- Carries a welding robot's wrist in a fork, and houses the two motors that drive it.
- Datum: the wrist's bend axis, where it crosses the roll axis.
- Rear: a shaft flange 56 across seats 183 behind the datum, with six M4 screws and two 4 mm dowels on a 48 circle.
- Wrist: a barrel 68 across, ending 35.8 to the near side and 33 to the far side. The near reducer's output face is at 36.5, with six M3 screws on a 31 circle and two 4 mm dowels on a 33 circle.
- Each cheek takes a 25 mm journal with a flange 40 × 3. The far one has six M3 screws of its own, on a 31 circle.
- Motors: 38 square, 78 long, lying across, 87 and 132 behind the datum. They mount from opposite sides with their faces 36 out, on plates with M4 screws 60 apart. Their four 3 mm cables come in through the shaft flange.
- Covers: one on each side, with six M3 screws. A cap with a 24 mm spigot shuts the core's hole in the crotch, 57 behind the datum.
- Load: 3 kg, 79 beyond the datum; 28 N m peak in roll and in bend.
- Spatter and fume. 300 a year.

This is a hollow body with a fork in front, a motor room behind it and a neck at the rear. Milling it from solid would waste most of a block, and a die would have 300 pieces a year to carry it. A sand casting in A356 with one core forms the room, with openings at both sides that also let the motors in.

The sides are flat at 42 from the middle and carry a cover each. Above and below the motors the wall is about 6 thick, and on the slopes of the crotch about 4. At the four rear corners, beside the neck, it is about 4.5. The room is rounded there to a radius of 24, because 19.5 would leave under 3, too thin to cast surely in sand.

The fork's gap is milled to leave 0.5 at each end of the barrel. Both 25 mm bores are cut in one pass, so they lie in line. The reducer's seat is spot-faced from behind with the same bore, which makes it square to the axis. That leaves a 2.5 mm web between reducer and journal flange, clamped from both sides.

At the neck, a 56 mm bore leads the flange in and the dowels locate it. The 28 N m peak in roll is only about 200 N on each of six screws.

The part in build123d (millimetres):

```python
"""Forearm."""

import math
from functools import cache
from typing import NamedTuple
from build123d import *

FOREARM_LENGTH = 330
NEAR, FAR = -1, 1
SIDES = (NEAR, FAR)
DRAFT = 1
STOCK = 2
LEAD_IN = 0.5
PITCH = {3: 0.5, 4: 0.7, 5: 0.8, 6: 1, 8: 1.25, 10: 1.5}
CLEARANCE = {3: 3.4, 4: 4.5, 5: 5.5, 6: 6.6, 8: 9}
SNUG = 0.01
BEARINGS = {  # bore, inner ring, outside, width
    688: (8, 10.6, 16, 5), 695: (5, 7.6, 13, 4), 6800: (10, 12.9, 19, 5), 6805: (25, 28.8, 37, 7),
    6807: (35, 38.8, 47, 7), 6811: (55, 60.4, 72, 9), 6901: (12, 15.8, 24, 6), 6902: (15, 19.2, 28, 7)}
DOWEL = 4
DOWEL_LENGTH = 12
MOTOR_SQUARE = 38
CROSS_PLATE_SPAN = 60
PLATE_SLIDE = 1.5
BELT_PITCH = 3
SMALL_TEETH = 20
DRIVEN_TEETH = {"J1": 60, "J2": 50, "J3": 50, "J5": 20, "J6": 20}
BELT_LENGTH = {"J1": 252, "J2": 399, "J3": 432, "J5": 234, "J6": 324}
U17_OUT = 42
U17_OUT_PCD = 31
U17_DOWEL_PCD = 33
JOURNAL = 25
LINK_CAP_D = 30
HOUSING_FRONT = -135
BARREL_R = 34
FOREARM = [(0, 0, BARREL_R), (133, -18, 24), (160, 0, 14), (133, 18, 24)]
FOREARM_SCREWS = [(-25, 0), (36, -29), (104, -34), (167, 0), (104, 34), (36, 29)]
FORK_IN = 33.5
FORK_OUT = 42
CROTCH_X, NECK_R, NECK_END = 57, 33, FOREARM_LENGTH + HOUSING_FRONT - 1
NECK_BLEND = 5
NECK_SEAT = 11
NECK_WEB = 14
NECK_HOLE = 36
ROLL_FLANGE_D = 56
ROLL_PCD = 48
WRIST_MOTOR_Y = 36
TRUNNION_D = 40
TRUNNION_T = 3
J5_FACE = 36.5
J5_SKIM = 0.2
X, Y, Z = Vector(1, 0, 0), Vector(0, 1, 0), Vector(0, 0, 1)
SLOPE = math.tan(math.radians(DRAFT))
SIDE_VIEW = Plane(origin=(0, 0, 0), x_dir=X, z_dir=-Y)  # sketch (x, z)
END_VIEW = Plane.YZ  # sketch (y, z)


def polar(r, angle):
    return r * math.cos(math.radians(angle)), r * math.sin(math.radians(angle))


def outline(circles, grow=0):
    """The face inside a band laid anticlockwise round circles (u, v, r); a negative r is a hollow corner."""
    circles = [(Vector(u, v), r + grow) for u, v, r in circles]
    normals = []
    for (a, ra), (b, rb) in zip(circles, circles[1:] + circles[:1]):
        normals.append(math.degrees(math.atan2((b - a).Y, (b - a).X) - math.acos((ra - rb) / (b - a).length)))
    edges = []
    for k, (centre, r) in enumerate(circles):
        come, go = normals[k - 1], normals[k]
        turn = (go - come) % 360 if r >= 0 else -((come - go) % 360)
        if r:
            edges.append(Edge.make_three_point_arc(*(centre + Vector(*polar(r, come + turn * t)) for t in (0, 0.5, 1))))
        after, r_after = circles[(k + 1) % len(circles)]
        edges.append(Edge.make_line(centre + Vector(*polar(r, go)), after + Vector(*polar(r_after, go))))
    return Face(Wire(edges))


def oblong(u0, u1, v0, v1, r=0):
    return outline([(u0 + r, v0 + r, r), (u1 - r, v0 + r, r), (u1 - r, v1 - r, r), (u0 + r, v1 - r, r)])


def disc(r, u=0, v=0):
    return Pos(u, v) * Face(Wire.make_circle(r))


def polygon(points):
    return Face(Wire.make_polygon(points))


def at_y(y, face):
    return SIDE_VIEW.offset(-y) * face


def at_x(x, face):
    return END_VIEW.offset(x) * face


def at_z(z, face):
    return Pos(0, 0, z) * face


def along_y(face, y0, y1, mode=Mode.ADD):
    extrude(at_y(y0, face), y1 - y0, dir=Y, mode=mode)


def turned(profile, place=Location(), mode=Mode.ADD):
    """Revolves points (r, z) about the z axis of a place."""
    add(place * Solid.revolve(polygon([(r, 0, z) for r, z in profile]), 360, Axis.Z), mode=mode)


def tapered(face, height, plane=Plane.XY):
    """A sketch drawn up from a plane with foundry draft."""
    face = face if face.normal_at().Z > 0 else -face
    return plane * Solid.extrude_taper(face, Z * height, DRAFT)


def drafted(face, half, plane=SIDE_VIEW):
    """A sketch on the parting, drawn to both sides with foundry draft."""
    upper = tapered(face, half)
    return plane * upper.fuse(upper.mirror(Plane.XY)).solid()


def place(at, out, across=None):
    """A frame at a point, with its z pointing out of the work."""
    out = Vector(out)
    return Plane(at, x_dir=across or (Y if abs(out.X) > 0.9 else X - out * out.X), z_dir=out).location


def circle_of(at, out, pcd, count, start=0):
    return [(place(at, out) * Pos(*polar(pcd / 2, start + 360 * k / count))).position for k in range(count)]


def on_side(side, y, points):
    return [Vector(x, side * y, z) for x, z in points]


class Cut(NamedTuple):
    """One machined feature, repeated at points; for a pocket, groove or face, "at" holds its outlines.

    drill, tap, ream: as named. sink: a flat-bottomed counterbore. csk: a 90 degree countersink. bore: a seat with a lead-in.
    lead: the other mouth of a seat that is bored right through. line: a register, bored in line with a seat, that the next set-up is taken from.
    back: a spot face behind a bore, cut through it. groove: a ring, one cutter wide.
    pocket: milled depth below its outline. face: all stock over its outline is taken off. tick: a mark of a scale.
    """

    kind: str
    size: float
    depth: float
    at: list
    out: Vector


def cutter(kind, d, depth):
    """The room that a round cut leaves, with its mouth at z = 0."""
    r, over = d / 2, STOCK * (kind != "back")
    if kind == "tap":
        core = (d - PITCH[d]) / 2
        wall = [(r, over), (r, -depth), (core, -depth), (core, -depth - 2 * PITCH[d]), (0, -depth - 2 * PITCH[d] - 0.6 * core)]
    elif kind in ("bore", "lead", "ream"):
        pilot = [(r - 0.06, -depth), (r - 0.06, -depth - 1), (0, -depth - 1 - 0.6 * (r - 0.1))]
        wall = [(r + LEAD_IN, 0), (r, -LEAD_IN), (r, -depth), *(pilot if kind == "ream" else [(0, -depth)])]
        over = 0
    elif kind == "csk":
        wall = [(r, over), (r, 0), (0, -r)]
    elif kind == "drill":
        wall = [(r, over), (r, -depth), (0, -depth - 0.6 * r)]
    else:
        wall = [(r, over), (r, -depth), (0, -depth)]
    return Solid.revolve(polygon([(r, 0, z) for r, z in [(0, over), *wall]]), 360, Axis.Z)


def machine(cuts):
    """Takes the cuts out of the part that is being built."""
    for cut in cuts:
        if cut.kind == "face":
            rooms = [Solid.extrude(face, cut.out * cut.depth) for face in cut.at]
        elif cut.kind in ("pocket", "groove"):
            rooms = [Solid.extrude(Pos(cut.out * 2 * STOCK) * face, -cut.out * (cut.depth + 2 * STOCK)) for face in cut.at]
        else:
            room = cutter(cut.kind, cut.size, cut.depth)
            rooms = [place(at, cut.out) * room for at in cut.at]
        add(rooms, mode=Mode.SUBTRACT)


def dowel_holes(points, out, tight):
    return Cut("ream", DOWEL if tight else DOWEL + SNUG, DOWEL_LENGTH / 2 + 0.5, points, out)


def scale_ticks(at, out, r, angles):
    return Cut("tick", 1, 3.5, [(place(at, out) * Pos(*polar(r, a))).position for a in angles], out)


def zero_dot(at, out):
    return Cut("drill", 2, 0.5, [Vector(at)], Vector(out))


def pitch_radius(teeth):
    return teeth * BELT_PITCH / math.tau


def centre_distance(axis):
    """Between the two pulleys of an axis, for its stock belt."""
    large = DRIVEN_TEETH[axis]
    straight = BELT_LENGTH[axis] - (large + SMALL_TEETH) * BELT_PITCH / 2
    return (straight + math.sqrt(straight**2 - 8 * (pitch_radius(large) - pitch_radius(SMALL_TEETH)) ** 2)) / 4


DRIVE_SIDE = {"J2": NEAR, "J3": FAR, "J5": NEAR, "J6": FAR}


def plate_outline(span, grow=0, along=0, across=0):
    """A motor plate, or the seat in which it slides along or across its span."""
    u, v, ear = MOTOR_SQUARE / 2 - 3 + along, MOTOR_SQUARE / 2 - 3 + across, span / 2 + along
    ears = [-across, across] if across else [0]
    return outline([*((ear, w, 6) for w in ears), (u, v, 5), (-u, v, 5), *((-ear, -w, 6) for w in ears), (-u, -v, 5), (u, -v, 5)], grow)


def flange_holes(at, out):
    """Eight places on the roll shaft's flange: six for screws, and two for dowels."""
    holes = [(place(at, out, X if abs(out.Z) else Z) * Pos(*polar(ROLL_PCD / 2, 22.5 + 45 * k))).position for k in range(8)]
    return [p for k, p in enumerate(holes) if k % 4], holes[::4]


WRIST_MOTOR_X = {axis: centre_distance(axis) for axis in ("J5", "J6")}
NECK_FLOOR = NECK_END - NECK_SEAT - NECK_WEB
NECK_SCREW_HOLES, NECK_DOWEL_HOLES = flange_holes(X * (NECK_END - NECK_SEAT), -X)


def trunnion_holes(side, y):
    return circle_of((0, side * y, 0), Y * side, U17_OUT_PCD, 6)


def j5_dowel_holes(at, out):
    return circle_of(at, out, U17_DOWEL_PCD, 2, 90)


def wrist_plate_holes(axis):
    return on_side(DRIVE_SIDE[axis], WRIST_MOTOR_Y, [(WRIST_MOTOR_X[axis], s * CROSS_PLATE_SPAN / 2) for s in SIDES])


def fork_cuts(axis):
    side = DRIVE_SIDE[axis]
    out, seat = Y * side, FORK_OUT - TRUNNION_T
    return [
        Cut("face", 0, 6, [at_y(side * FORK_OUT, oblong(-40, 180, -48, 48))], out),
        Cut("pocket", 10, TRUNNION_T, [at_y(side * FORK_OUT, disc(TRUNNION_D / 2 + 0.6))], out),
        Cut("bore", JOURNAL, 2 * seat + 1, [out * seat], out) if axis == "J5" else Cut("lead", JOURNAL, 9, [out * seat], out),
        Cut("drill", CLEARANCE[3], 8, trunnion_holes(side, seat), out) if axis == "J5" else Cut("tap", 3, 9, trunnion_holes(side, seat), out),
        Cut("pocket", 10, FORK_OUT - WRIST_MOTOR_Y, [at_y(side * FORK_OUT, Pos(WRIST_MOTOR_X[axis], 0) * Rot(0, 0, 90) * plate_outline(CROSS_PLATE_SPAN, 0.7, across=PLATE_SLIDE))], out),
        Cut("tap", 4, 8, wrist_plate_holes(axis), out),
        Cut("tap", 3, 7, on_side(side, FORK_OUT, FOREARM_SCREWS), out),
    ]


FOREARM_CUTS = [
    *fork_cuts("J5"),
    *fork_cuts("J6"),
    Cut("back", U17_OUT + 1, 3, [-Y * J5_FACE], -Y),  # the seat of the J5 reducer, cut with the bore so that it is square to it
    dowel_holes(j5_dowel_holes(-Y * (FORK_OUT - TRUNNION_T), -Y), -Y, False),
    Cut("face", 0, 6, [at_x(NECK_END, oblong(-40, 40, -40, 40))], X),
    Cut("bore", ROLL_FLANGE_D, NECK_SEAT, [X * NECK_END], X),
    Cut("pocket", 20, NECK_WEB + 1, [at_x(NECK_END - NECK_SEAT, disc(NECK_HOLE / 2))], X),
    Cut("tap", 4, 10, NECK_SCREW_HOLES, X),
    Cut("ream", DOWEL, DOWEL_LENGTH / 2 + 0.5, NECK_DOWEL_HOLES, X),
    scale_ticks(X * NECK_END, X, NECK_R, (0, 180)),  # the index for roll, read against marks on the arm behind
    Cut("pocket", 16, STOCK, [at_x(CROTCH_X - STOCK, disc(LINK_CAP_D / 2 + 0.5))], -X),
    Cut("bore", BEARINGS[6901][2], 7, [X * CROTCH_X], -X),
    *[Cut("pocket", 20, 38, [at_z(side * 37, oblong(-46, 44, J5_SKIM - J5_FACE, FORK_IN, 10.5))], Z * side) for side in SIDES],
    zero_dot((-BARREL_R, FORK_IN + 2.5, 0), -X),  # the index for the scale of J5
]


@cache
def forearm_outside():
    half = FORK_OUT + STOCK
    with BuildPart() as neck:
        turned([(0, 140), (NECK_R, 140), (NECK_R, NECK_END + 5), (0, NECK_END + 5)], place((0, 0, 0), X))
        add(drafted(oblong(100, NECK_END + STOCK + 0.5, -50, 50), 40), mode=Mode.INTERSECT)
    with BuildPart() as forearm:
        add(drafted(outline(FOREARM, half * SLOPE - 0.2), half))
        add(neck.part)
        fillet([e for e in forearm.edges(Select.NEW) if e.center().X < NECK_END - 10], NECK_BLEND)
        add(tapered(oblong(-5, 5, 25, BARREL_R + 2.5, 2), half - FORK_IN, SIDE_VIEW.offset(FORK_IN)))
    return forearm.part


@cache
def forearm_core():
    """The fork's gap and the motor room, joined through the crotch, with a print on each side."""
    x, rear = CROTCH_X - STOCK, WRIST_MOTOR_X["J6"] + MOTOR_SQUARE / 2 + 2
    front = WRIST_MOTOR_X["J5"] - MOTOR_SQUARE / 2 - 2
    with BuildPart() as gap:
        add(drafted(polygon([(-55, -55), (x + 20, -55), (x + 17, -33), (x, -16), (x, 16), (x + 17, 33), (x + 20, 55), (-55, 55)]), FORK_IN + 1))
        along_y(disc(BARREL_R - 1.5), FORK_IN - STOCK, FORK_OUT, Mode.SUBTRACT)
    with BuildPart() as room:
        along_y(outline([(front + 3, -17, 4), (84, -29, 4), (131.5, -12.5, 24), (131.5, 12.5, 24), (84, 29, 4), (front + 3, 17, 4)]), -FORK_IN, FORK_IN)  # the rear corners' radius leaves a wall that can be cast
        for axis in WRIST_MOTOR_X:
            for p in wrist_plate_holes(axis):
                along_y(oblong(p.X - 6, p.X + 6, *sorted((p.Z * 0.8, p.Z * 1.5)), 3), *sorted((p.Y, p.Y * 0.65)), Mode.SUBTRACT)
        for x_screw, z_screw in FOREARM_SCREWS[2::2]:
            for side in SIDES:
                along_y(disc(5, x_screw, z_screw), *sorted((side * 31, side * FORK_OUT)), Mode.SUBTRACT)
    with BuildPart() as core:
        add([gap.part, room.part])
        add(drafted(oblong(front - 1, rear + 1, -22.5, 22.5, 4), FORK_OUT + 18))
        turned([(0, x - 5), (10, x - 5), (10, front + 5), (0, front + 5)], place((0, 0, 0), X))
        hole, deep = NECK_HOLE / 2 - STOCK, NECK_END - NECK_SEAT + 4
        turned([(0, 140), (28.5, 140), (28.5, NECK_FLOOR - 5), (23.5, NECK_FLOOR), (hole, NECK_FLOOR), (hole, deep), (0, deep)], place((0, 0, 0), X))
    return core.part


with BuildPart() as forearm:
    add(forearm_outside())
    add(forearm_core(), mode=Mode.SUBTRACT)
    machine(FOREARM_CUTS)

result = forearm.part
```
